This body carries a robot's tool drive and swings ±125° about the wrist head. 150 a year. Datum: wrist centre; z along the bend axis, x toward the tool.

The head inside it has a 100 mm radius and stands from z −58 to 66. Its neck, 84 mm wide, leaves sideways; at zero swing it points away from the tool.

- Bend reducer: case face at z −92, spigot 226, flange 270, 12 M10 on a 248 circle.
- Support bearing: 78 by 10, z 73 to 83.
- Gear train above: idler pin 17 at x 69; at x 138 two 40 mm bearings, z 48.5 to 76.75, held apart by a circlip. Gears up to z 104. Below them two mitre gears, 54 mm across, drive the tool reducer; their axes meet at x 138, z 0.
- Tool reducer: face at x 182, spigot 150, flange 190, 14 M8 on a 170 circle.
- Covers: z −106, six M6 on a 288 circle; z 106, eight M5.

Torque about z reaches 5 kN m. Gears run in grease.

Two supports, a reducer and a gear train round one head call for a fork, and a casting gives its closed rooms in one piece. Ductile iron takes the reversing 5 kN m, which grey iron would stand less safely. Sand casting suits 150 a year; a core block forms the fork.

Below is a ring, 312 mm across, for the bend reducer. Its top at z −60 clears the head by 2 mm. Above is a trough for the gears with 12 mm walls; its underside at z 70 leaves 4 mm. A 37 mm plate joins them, 3 mm outside the head's radius. It widens from 124 to about 194 mm toward the tool, where a round housing of 190 mm takes the tool reducer. Two of that reducer's M8 holes, at y ±19 under the trough, break up to 3 mm through the trough's floor; their screws go in with thread-locking compound, which fills the 11 mm of whole thread outside the break and keeps the grease in. It is renewed whenever they come out.

The lay spindle's bore is 39.988 mm, straight, with a circlip groove between its bearings.

Four plugged ports and two nipples serve the grease rooms. Machining goes from the ring, from the trough and from the tool side.

The model, in CadQuery:

```python
"""Bend body."""

import math
import cadquery as cq

DRAFT = 1.2  # sand castings
STOCK = 3  # left on cast faces that are machined
LEAD_IN = 0.5  # chamfer at the mouth of a bore
ORING_CONE = (1, 1.73)
FLOATS = 0.02
HOUSED = 0.012
PITCH = {3: 0.5, 4: 0.7, 5: 0.8, 6: 1, 8: 1.25, 10: 1.5, 12: 1.75, 16: 2, 20: 2.5, 24: 3}
TAP_DRILL = {3: 2.5, 4: 3.3, 5: 4.2, 6: 5, 8: 6.8, 10: 8.5, 12: 10.2, 16: 14, 20: 17.5, 24: 21}
CLEARANCE = {3: 3.4, 4: 4.5, 5: 5.5, 6: 6.6, 8: 9, 10: 11, 12: 13.5, 16: 17.5, 20: 22}
PORT = 10  # M10 plugs close the grease ports
NIPPLE = 6  # each grease room has two ports: grease goes in at one while the other is open
SIDES = (1, -1)  # +x first


def polar(radius, angle):
    return radius * math.cos(math.radians(angle)), radius * math.sin(math.radians(angle))


def ring(radius, count, start=0):
    return [polar(radius, start + 360 * k / count) for k in range(count)]


def corners(x, y):
    return [(x, y), (-x, y), (-x, -y), (x, -y)]


def seat(at, out, x_dir):
    """A frame on a face: z points out of the metal."""
    return cq.Plane(cq.Vector(*at), cq.Vector(*x_dir), cq.Vector(*out))


def flank(side, x, y=0, z=0):
    """A frame on the right or left flank of a link, its y up."""
    return seat((side * x, y, z), (side, 0, 0), (0, side, 0))


def fore(y, z=0, x=0):
    return seat((x, y, z), (0, -1, 0), (1, 0, 0))


def aft(y, z=0, x=0):
    return seat((x, y, z), (0, 1, 0), (-1, 0, 0))


def under(z, x=0, y=0):
    return seat((x, y, z), (0, 0, -1), (1, 0, 0))


def level(z, x=0, y=0):
    return seat((x, y, z), (0, 0, 1), (1, 0, 0))


def holes(place, spots, d, depth):
    """Like holes, each from its frame into the metal."""
    return cq.Workplane(place).pushPoints(spots).circle(d / 2).extrude(-depth)


def tapped(place, spots, size, depth):
    """Blind threads, each with its deeper tap drill."""
    return [
        holes(place, spots, TAP_DRILL[size], depth + 2 * PITCH[size]),
        holes(place, spots, size, depth),
    ]


class Bolts:
    """A pattern of screws on a joint face: the clamped piece lies above it, the thread below."""

    def __init__(self, spots, size, length, grip):
        self.spots = spots
        self.size = size
        self.length = length
        self.grip = grip

    def tapped(self, place):
        depth = math.ceil(self.length - self.grip + 2 * PITCH[self.size])
        return tapped(place, self.spots, self.size, depth)


def zero_mark(place, spot=(0, 0)):
    """Each axis has two of these, which stand in line at its zero; that tells the encoder's turn, and its count does the rest"""
    return holes(place, [spot], 4, 3)


class Clip:
    """A circlip, DIN 471 or DIN 472, and its groove."""

    def __init__(self, outside, groove):
        self.outside = outside
        self.groove = groove


BORE_CLIP = Clip(42.5, 1.85)
BEND_POSE = 90


class Reducer:
    """A cycloidal unit along z from its output face."""

    def __init__(self, case, case_bolts):
        self.case = case  # diameters, each with where it ends
        self.case_bolts = case_bolts


WRIST_REDUCER = Reducer([(226, 34), (270, 62), (215, 76)], Bolts(ring(124, 12, 15), 10, 45, 28))
TWIST_REDUCER = Reducer([(190, 48), (150, 60)], Bolts(ring(85, 14), 8, 40, 27))
SPINDLE_BEARING = (17, 40, 13.25)  # 30203
SMALL_BEARING = (17, 47, 14)  # 6303
QUILL_BEARING = (60, 78, 10)  # 61812
BEND_FACE = -58
RING_R, RING_TOP_R, RING_Z = 156, 130, (-60, -72, -106)
RING_EAR, RING_LUGS = (-185, 0), [(118, 122), (118, -122)]
ROUND_COVER_BOLTS = Bolts(ring(144, 8, 22.5)[1:-1], 6, 50, RING_Z[1] - RING_Z[2])  # down through the ring; none under the twist housing
PLATE_X, PLATE_HALF, TWIST_R, TWIST_X = (103, 128), 62, 95, 230
TWIST_FACE = TWIST_X - TWIST_REDUCER.case[0][1]
TWIST_CHAMBER_X, TWIST_CHAMBER_R, TWIST_PORTS = 109, 43, corners(49, 36)
TWIST_NIPPLE = cq.Plane(cq.Location((0, 0, 0), (1, 0, 0), 30) * fore(-TWIST_R, 0, 150).location)
WRIST_MODULE = 2
WRIST_TEETH = 32
WRIST_IDLER_TEETH = 37
LAY_X = WRIST_MODULE * (WRIST_TEETH + WRIST_IDLER_TEETH)
SLIM_Z, SLIM_WALL = (70, 84, 106), 12  # underside, floor, rim
SLIM_CASE = [(-42, -36, 36), (20, -32, 42), (LAY_X, 0, 48), (20, 32, 42), (-42, 36, 36)]
SLIM_NIPPLE = cq.Plane(
    flank(-1, SLIM_CASE[0][2] - SLIM_CASE[0][0] + 1, -20, SLIM_Z[0]).location
    * cq.Location((0, 0, 0), (1, 0, 0), -DRAFT)
    * cq.Location((0, 24, 0))
)
SLIM_COVER_T = 8
SLIM_BOLTS = Bolts([(-72, 0), (LAY_X + 42, 0)] + [(x, s * y) for x, y in ((-42, 66), (30, 67), (110, 49)) for s in SIDES], 5, 16, SLIM_COVER_T)
SPINDLE_BEARING_Z = 48.5
BORE_CLIP_Z = SPINDLE_BEARING_Z + SPINDLE_BEARING[2]


def belt(z, circles, grow=0):
    """An outline drawn tight round circles (u, v, radius), anticlockwise."""
    circles = [(cq.Vector(u, v, 0), r + grow) for u, v, r in circles]
    runs = []
    for (a, ra), (b, rb) in zip(circles, circles[1:] + circles[:1]):
        way = math.atan2((b - a).y, (b - a).x) + math.asin((ra - rb) / (b - a).Length)
        out = cq.Vector(math.sin(way), -math.cos(way), 0)
        runs.append((a + out * ra, b + out * rb))
    outline = cq.Workplane(level(z)).moveTo(runs[0][0].x, runs[0][0].y)
    for (_, end), (onward, _) in zip(runs, runs[1:] + runs[:1]):
        outline = outline.lineTo(end.x, end.y).tangentArcPoint((onward.x, onward.y), relative=False)
    return outline.close()


def spun(profile, place=level(0)):
    """A profile (radius, z) revolved about the z of a frame."""
    side = cq.Plane(place.origin, place.xDir, -place.yDir)
    return cq.Workplane(side).polyline(profile).close().revolve(360, (0, 0), (0, 1))


def faced(place, d, stock=2 * STOCK):
    """The room over a round face that is machined into a casting."""
    return spun([(0, 0), (d / 2, 0), (d / 2, stock), (0, stock)], place)


def bored(place, d, depth, mouth=(LEAD_IN, LEAD_IN)):
    """A bore that is machined into a casting, with its lead-in: across, along."""
    r, (across, along) = d / 2, mouth
    return spun([(0, -depth), (r, -depth), (r, -along), (r + across, 0), (0, 0)], place)


def housing(bearing, pressed=False):
    return bearing[1] - HOUSED if pressed else bearing[1] + FLOATS


TWIST_SEAT, BEND_CASE_SEAT, ROUND_COVER_SEAT, SLIM_SEAT = flank(1, TWIST_FACE), under(BEND_FACE - WRIST_REDUCER.case[0][1]), under(RING_Z[2]), level(SLIM_Z[2])
BEND_FIXTURE_HOLES = [
    holes(under(RING_Z[2] + 12), [RING_EAR, *RING_LUGS], 9, 24),
    holes(flank(1, TWIST_FACE - 15), TWIST_PORTS, PORT, TWIST_FACE - 15 - PLATE_X[0]),
]
BEND_SEATS = [
    faced(ROUND_COVER_SEAT, 2 * RING_R + 4),  # round cover face
    faced(BEND_CASE_SEAT, WRIST_REDUCER.case[1][0] + 4, 20),  # bend reducer face
    bored(BEND_CASE_SEAT, WRIST_REDUCER.case[0][0], 29),  # bend reducer seat
    bored(level(SLIM_Z[1]), housing(QUILL_BEARING), SLIM_Z[1] - SLIM_Z[0] + 1),  # quill bearing seat
    bored(level(SLIM_Z[1], LAY_X), housing(SPINDLE_BEARING, pressed=True), 49),  # lay spindle seat
    bored(level(SLIM_Z[1], LAY_X / 2), SMALL_BEARING[0], 11),  # idler pin seat
    faced(TWIST_SEAT, 2 * TWIST_R + 4),  # twist reducer face
    bored(TWIST_SEAT, TWIST_REDUCER.case[1][0], 13, mouth=ORING_CONE),  # twist reducer seat
    faced(flank(1, TWIST_CHAMBER_X), 66),  # floor behind the mitre gear
]
BEND_HOLES = [
    *WRIST_REDUCER.case_bolts.tapped(BEND_CASE_SEAT),
    holes(level(RING_Z[1]), ROUND_COVER_BOLTS.spots, CLEARANCE[ROUND_COVER_BOLTS.size], ROUND_COVER_BOLTS.grip),
    *TWIST_REDUCER.case_bolts.tapped(TWIST_SEAT),  # two break into the trough; thread-locking compound seals their screws
    *SLIM_BOLTS.tapped(SLIM_SEAT),
    holes(TWIST_NIPPLE, [(0, 0)], TAP_DRILL[NIPPLE] - 1, TWIST_R - TWIST_CHAMBER_R + 1),
    *tapped(TWIST_NIPPLE, [(0, 0)], NIPPLE, 8),
    holes(SLIM_NIPPLE, [(0, 0)], NIPPLE, SLIM_WALL + 2),
    zero_mark(level(RING_Z[0]), polar(RING_TOP_R - 14, 180 + BEND_POSE)),
    zero_mark(aft(TWIST_R, 0, TWIST_FACE - 5)),
]


def bend_body_rough():
    """The fork: reducer ring below, gear trough above, twist housing between them."""
    (top, step, low), floor = RING_Z, TWIST_CHAMBER_X + STOCK
    case_z = BEND_CASE_SEAT.origin.z - STOCK
    body = spun([(0, low - STOCK), (RING_R, low - STOCK), (RING_R + 1, step - 3), (RING_R - 2, step), (RING_TOP_R + 3, step), (RING_TOP_R, top), (0, top)])
    for x, y in (RING_EAR, *RING_LUGS):
        body = body.union(belt(low + 12, [(x, y, 15), (0.75 * x, 0.75 * y, 30)]).extrude(18, taper=-DRAFT))
    plate = (
        cq.Workplane(level(step - 8))
        .polyline([
            (PLATE_X[0], -PLATE_HALF),
            (PLATE_X[1], -TWIST_R - 2),
            (PLATE_X[1] + 12, -TWIST_R - 2),
            (PLATE_X[1] + 12, TWIST_R + 2),
            (PLATE_X[1], TWIST_R + 2),
            (PLATE_X[0], PLATE_HALF),
        ])
        .close()
        .extrude(SLIM_Z[1] + 10 - step + 8)
    )
    twist_housing = cq.Workplane(flank(1, PLATE_X[1])).circle(TWIST_R).extrude(TWIST_FACE + STOCK - PLATE_X[1])
    trough = belt(SLIM_Z[0], SLIM_CASE, 1).extrude(SLIM_Z[2] - SLIM_Z[0], taper=DRAFT)
    return (
        body.union(plate)
        .union(twist_housing)
        .union(trough)
        .cut(belt(SLIM_Z[1], SLIM_CASE, -SLIM_WALL).extrude(30, taper=-DRAFT))
        .cut(holes(level(SLIM_Z[1]), [(0, 0)], QUILL_BEARING[1] - 2 * STOCK, 20))
        .cut(spun([(0, low - 10), (134, low - 10), (134, case_z), (110, case_z), (110, top), (0, top)]))
        .cut(spun([(0, floor), (TWIST_CHAMBER_R - 8, floor), (TWIST_CHAMBER_R, floor + 3), (TWIST_CHAMBER_R, TWIST_FACE - 15), (72, TWIST_FACE - 15), (72, TWIST_FACE + 10), (0, TWIST_FACE + 10)], flank(1, 0)))
    )


part = bend_body_rough()
for room in BEND_SEATS:
    part = part.cut(room)
part = part.cut(holes(level(BORE_CLIP_Z + BORE_CLIP.groove, LAY_X), [(0, 0)], BORE_CLIP.outside, BORE_CLIP.groove))
for pattern in BEND_FIXTURE_HOLES + BEND_HOLES:
    part = part.cut(pattern)

result = part
```
